Top of a drone's fuselage: sheds rain, holds the sensors and ducts cooling air. 100 a year.

Datum: x from the centre plane, y aft, z up (mm).
- Hull rim: x ±61, y −143 to 115, z 372; 3 mm gasket, squeezed to 2.1.
- Battery tray: top z 386.5; M3 threads in its flanks (x ±57.2) at y −60 and 95, z 391. Battery mouth at the tail: x ±55.8, up to z 385.3; round it the tray's foam seal, 2.8 wide, presses on the lid's inner face at y 113.
- Nose: window 121 x 25 x 2 at z 385; camera plate behind, screws 68 apart.
- Fan 40 x 40 x 10 at y −57, screws 32 square.
- Heat sink 64 x 50 x 14 at y 0, screws 57 apart; computer 44 x 40 x 5.5 beneath, with screw heads 1.4 high under it.
- Fan cover: M3 screws at (±37, 10); hooks at x 26 to 36, y −83.5.
- On top: button 8 at y 59, beacon 13 at y 88, four 11 mm sensor glasses at y 101, x ±21 and ±42.

Duct air carries rain.

Wet air must cross the lid without meeting the electronics, so the duct is part of the lid: no joints to seal between duct and skin. Such a shape, with closed channels and bosses, suits sintered PA12 at 100 a year and would need a costly mould otherwise.

The skin is 2 mm, the whole 126 x 267 x 38 mm. A rebate with 0.5 mm play drops over the hull's rim and presses the gasket.

The duct has 1.2 mm walls and its floor at z 393.5, so the computer hangs through an opening and still clears the tray by 1.5 mm, though its screw heads by only 0.1 mm. Sintered parts stray by some 0.3 mm, so over a flat top the heads can press on the tray and hold the lid up. Raising the duct's floor alone won't do, as the heat sink ends only 0.5 mm below the fan cover: the lid's top, with all that it carries, would have to rise too. The tray's designer is therefore asked, before the parts are made, to sink a pocket 8 mm wide and 0.5 mm deep into the tray's 1.5 mm top under each head, at (19.6, 15) and (−19.6, −15), which leaves 0.6 mm. The skin closes round the fan so that air can't circle back, and baffles steer it between the fins. Behind the heat sink the duct forks round button and beacon to two triangular vents. Four 4 mm drains lead out through the flanks.

The cover's screws go into inserts in 8.5 mm posts, as they are undone for cleaning. Fan and heat sink, seldom removed, take thread-forming screws.

The model, in CadQuery:

```python
"""Lid."""

import cadquery as cq

CLEAR = {2.2: 2.5, 2.5: 2.9, 3: 3.4, 4: 4.5, 5: 5.5}
PILOT = {2.2: 1.7, 2.9: 2.3}  # for thread-forming screws
INSERT_D, INSERT_L = 4, 6
PRINT_PLAY, PRINT_GLUE = 0.5, 0.2  # room on each side of a sintered piece: free, and bonded
HULL_X = 61
HULL_FRONT = -143
HULL_REAR = 115
HULL_TOP = 372
WALL = 2
FOAM_T = 3
PORT_D, PORT_T, SENSOR_SEAT = 11, 1, 5.5
LID_X, LID_FRONT, LID_REAR, LID_BOTTOM, LID_TOP = 63, -150, 117, 370, 408
BROW_Z, BROW_Y = 399.5, -112
LID_SEAT = HULL_TOP + 0.7 * FOAM_T
WINDOW_W, WINDOW_H, WINDOW_T, WINDOW_Z = 121, 25, 2, 385
NOSE_BACK = HULL_FRONT + WALL
COVER_SCREW = (37, 10)
HOOK_X, HOOK_Y = (26, 36), -83.5
VENT = [(19, 87), (43, 87), (42, 61)]
BUTTON_Y, BUTTON_D, BEACON_Y, BEACON_D = 59, 8, 88, 13
UP_SENSOR_Y, UP_CAMERA_X, UP_RANGE_X = 101, 42, 21
LID_SCREW_YS, LID_SCREW_Z = (-60, 95), 391
DUCT_X, DUCT_FRONT, DUCT_FORK, DUCT_REAR, DUCT_FLOOR, DUCT_WALL = 44, -92, 44, 89, 393.5, 1.2
FAN_Y = -57
FAN_Z = 396.5
FAN_S = 40
FAN_PITCH = 32
FAN_LEAD_Y = -85
SINK_Y = 0
SINK_W = 64
SINK_L = 50
SINK_SCREW_X = 28.5
FINS = 9
FIN_PITCH = 5.6
COMPUTER = (44, 40, 5.5)
CAMERA_SCREW_X = 34
SIDE_TOP = 316.5
TRAY_X = 57.2
TRAY_TOP = 386.5
MOUTH_X, MOUTH_Z, MOUTH_H, MOUTH_RIM = 55.8, (SIDE_TOP + TRAY_TOP) / 2, 67.6, 2.8
SIDES = (-1, 1)


def grid(width, length, x=0, y=0):
    return [(x + i * width / 2, y + j * length / 2) for i in SIDES for j in SIDES]


def block(x0, x1, y0, y1, z0, z1):
    center = ((x0 + x1) / 2, (y0 + y1) / 2, (z0 + z1) / 2)
    return cq.Workplane("XY", origin=center).box(abs(x1 - x0), abs(y1 - y0), abs(z1 - z0))


LID_SCREWS = [(y, LID_SCREW_Z) for y in LID_SCREW_YS]
COVER_POSTS = [(side * COVER_SCREW[0], COVER_SCREW[1]) for side in SIDES]
SINK_SCREWS = [(side * SINK_SCREW_X, SINK_Y) for side in SIDES]
FAN_SCREWS = grid(FAN_PITCH, FAN_PITCH, y=FAN_Y)
UP_PORTS = [(side * x, UP_SENSOR_Y) for x in (UP_CAMERA_X, UP_RANGE_X) for side in SIDES]
CAMERA_SCREWS = [(side * CAMERA_SCREW_X, 0) for side in SIDES]


def on_flanks(x, spots, diameter, length):
    """Cylinders on both sides of the fuselage, from x outward (inward if length is negative)."""
    left, right = [
        cq.Workplane("YZ", origin=(side * x, 0, 0)).pushPoints(spots).circle(diameter / 2).extrude(side * length)
        for side in SIDES
    ]
    return left.union(right)


def at_height(z, spots, diameter, length):
    """Cylinders from z upward (downward if length is negative)."""
    return cq.Workplane("XY", origin=(0, 0, z)).pushPoints(spots).circle(diameter / 2).extrude(length)


def in_nose(y, spots, diameter, depth):
    """Cylinders from y rearward, at the height of the window."""
    return cq.Workplane("XZ", origin=(0, y, WINDOW_Z)).pushPoints(spots).circle(diameter / 2).extrude(-depth)


def lid_body(inset, bottom):
    front, rear, top, brow = LID_FRONT + inset, LID_REAR - inset, LID_TOP - inset, BROW_Z - inset
    return (
        cq.Workplane("YZ")
        .moveTo(front, bottom)
        .lineTo(rear, bottom)
        .lineTo(rear, LID_TOP - 12)
        .tangentArcPoint((LID_REAR - 12, top), relative=False)
        .lineTo(BROW_Y, top)
        .tangentArcPoint((front, brow), relative=False)
        .close()
        .extrude(LID_X - inset, both=True)
        .edges()
        .filter(lambda e: abs(e.Center().x) > 1 and e.Center().z > bottom + 1 and e.Center().y > front + 1)
        .fillet(4 - inset)
    )


def duct(grow, bottom, top):
    x, mid, fork, rear = DUCT_X + grow, 17 - grow, DUCT_FORK + grow, DUCT_REAR + grow
    gap = block(-mid, mid, fork, rear + 10, bottom - 1, top + 1).edges("|Z and <Y").fillet(3)
    return (
        block(-x, x, DUCT_FRONT - grow, rear, bottom, top)
        .edges("|Z and <Y").fillet(4)
        .cut(gap)
        .edges("|Z and >Y").fillet(1)
    )


def window(grow=0):
    w, h = WINDOW_W / 2 + grow, WINDOW_H / 2 + grow
    return (
        block(-w, w, LID_FRONT, LID_FRONT + WINDOW_T, WINDOW_Z - h, WINDOW_Z + h)
        .edges("|Y and <Z").fillet(1)
        .edges("|Y and >Z").fillet(2.5)
    )


lintel, face = MOUTH_Z + MOUTH_H / 2, HULL_REAR - WALL  # battery mouth, with a lead-in for the tray's seal
mouth = (
    cq.Workplane("YZ")
    .polyline([(face, 0), (130, 0), (130, lintel), (face + 1, lintel), (face, lintel + 1)])
    .close()
    .extrude(MOUTH_X, both=True)
)

lid = (
    lid_body(0, LID_BOTTOM)
    .cut(lid_body(WALL, LID_SEAT + WALL).cut(block(-70, 70, -200, NOSE_BACK, 0, 500)))
    .cut(block(WALL - HULL_X, HULL_X - WALL, NOSE_BACK, HULL_REAR - WALL, 0, LID_SEAT + WALL + 1))
    # rebate for hull and gasket
    .cut(block(-HULL_X - PRINT_PLAY, HULL_X + PRINT_PLAY, HULL_FRONT - PRINT_PLAY, HULL_REAR + PRINT_PLAY, 0, LID_SEAT))
    # face for the tray's seal
    .union(block(-HULL_X - 1, HULL_X + 1, HULL_REAR - WALL, HULL_REAR + 1, LID_SEAT, lintel + MOUTH_RIM + 1))
    .cut(mouth)
)

# Sensor window, and the lens openings behind it
lid = lid.cut(window(0.4))
for x0, x1 in ((-57, -CAMERA_SCREW_X - 5), (5 - CAMERA_SCREW_X, CAMERA_SCREW_X - 5), (CAMERA_SCREW_X + 5, 57)):
    lid = lid.cut(block(x0, x1, LID_FRONT, NOSE_BACK, WINDOW_Z - 8.5, WINDOW_Z + 8.5))
lid = lid.cut(in_nose(NOSE_BACK - 8, CAMERA_SCREWS, 5.4, 3)).cut(in_nose(NOSE_BACK - 5, CAMERA_SCREWS, CLEAR[2.5], 6))

# Cooling duct with its drains, shut off from the electronics
drains = [(y, DUCT_FLOOR + 2.2) for y in (DUCT_FRONT + 8, DUCT_REAR - 8)]
lid = (
    lid.union(duct(DUCT_WALL, DUCT_FLOOR - DUCT_WALL, LID_TOP - 1))
    .union(on_flanks(DUCT_X - 1, drains, 6.4, LID_X - DUCT_X))
    .cut(duct(0, DUCT_FLOOR, LID_TOP - WALL))
    .cut(on_flanks(LID_X, drains, 4, DUCT_X - LID_X - 2))
)
for y, width, length in ((FAN_Y, FAN_S, FAN_S), (SINK_Y, SINK_W, SINK_L)):  # the skin closes round the fan, so that no air circles back
    w, l = width / 2 + PRINT_PLAY, length / 2 + PRINT_PLAY
    lid = lid.cut(block(-w, w, y - l, y + l, LID_TOP - WALL, LID_TOP))
baffle = SINK_Y - SINK_L / 2 - PRINT_PLAY
for side in SIDES:  # baffles lead the air through the fins; slots take the cover's hooks
    lid = lid.union(
        block(side * (FINS - 1) * FIN_PITCH / 2, side * (DUCT_X + 0.5), baffle - DUCT_WALL, baffle, DUCT_FLOOR, LID_TOP - 1)
    ).cut(
        block(side * (HOOK_X[0] - PRINT_PLAY), side * (HOOK_X[1] + PRINT_PLAY), HOOK_Y - PRINT_PLAY, HOOK_Y + 6, LID_TOP - WALL, LID_TOP)
    )
w, l = COMPUTER[0] / 2 + 1, COMPUTER[1] / 2 + 1
lid = (
    lid.union(at_height(FAN_Z - 8, FAN_SCREWS, 6.5, 8))
    .cut(at_height(FAN_Z, FAN_SCREWS, PILOT[2.9], -6.8))
    .union(at_height(DUCT_FLOOR - 6.5, SINK_SCREWS, 7, 6.5))
    .cut(at_height(DUCT_FLOOR, SINK_SCREWS, PILOT[2.9], -6.5))
    .cut(block(-w, w, SINK_Y - l, SINK_Y + l, DUCT_FLOOR - 3, DUCT_FLOOR))
    .cut(at_height(DUCT_FLOOR, [(0, FAN_LEAD_Y)], 3, -3))  # fan lead, potted
    .union(at_height(DUCT_FLOOR, COVER_POSTS, 8.5, LID_TOP - DUCT_FLOOR))
    .cut(at_height(LID_TOP, COVER_POSTS, INSERT_D, -INSERT_L - 2))
)

# Vents, button, beacon and upward sensors
for side in SIDES:
    vent = (
        cq.Workplane("XY", origin=(0, 0, LID_TOP))
        .polyline([(side * x, y) for x, y in VENT])
        .close()
        .extrude(-WALL - 1)
        .edges("|Z")
        .fillet(1)
    )
    lid = lid.cut(vent)
lid = (
    lid.cut(at_height(LID_TOP, [(0, BUTTON_Y)], BUTTON_D + 2 * PRINT_GLUE, -WALL - 1))
    .cut(at_height(LID_TOP, [(0, BEACON_Y)], BEACON_D + 2 * PRINT_GLUE, -WALL - 1))
    # Each sensor has a recess for its glass, a hole for the lens and a flat back for the module.
    .union(at_height(LID_TOP - SENSOR_SEAT, UP_PORTS, PORT_D + 4, SENSOR_SEAT - 1))
    .cut(at_height(LID_TOP, UP_PORTS, PORT_D + 2 * PRINT_GLUE, -PORT_T))
    .cut(at_height(LID_TOP, UP_PORTS, 8.4, -SENSOR_SEAT))
    .union(on_flanks(TRAY_X + 0.3, LID_SCREWS, 8, LID_X - TRAY_X - 1))
    .cut(on_flanks(LID_X, LID_SCREWS, CLEAR[3], TRAY_X - LID_X))
)

result = lid
```
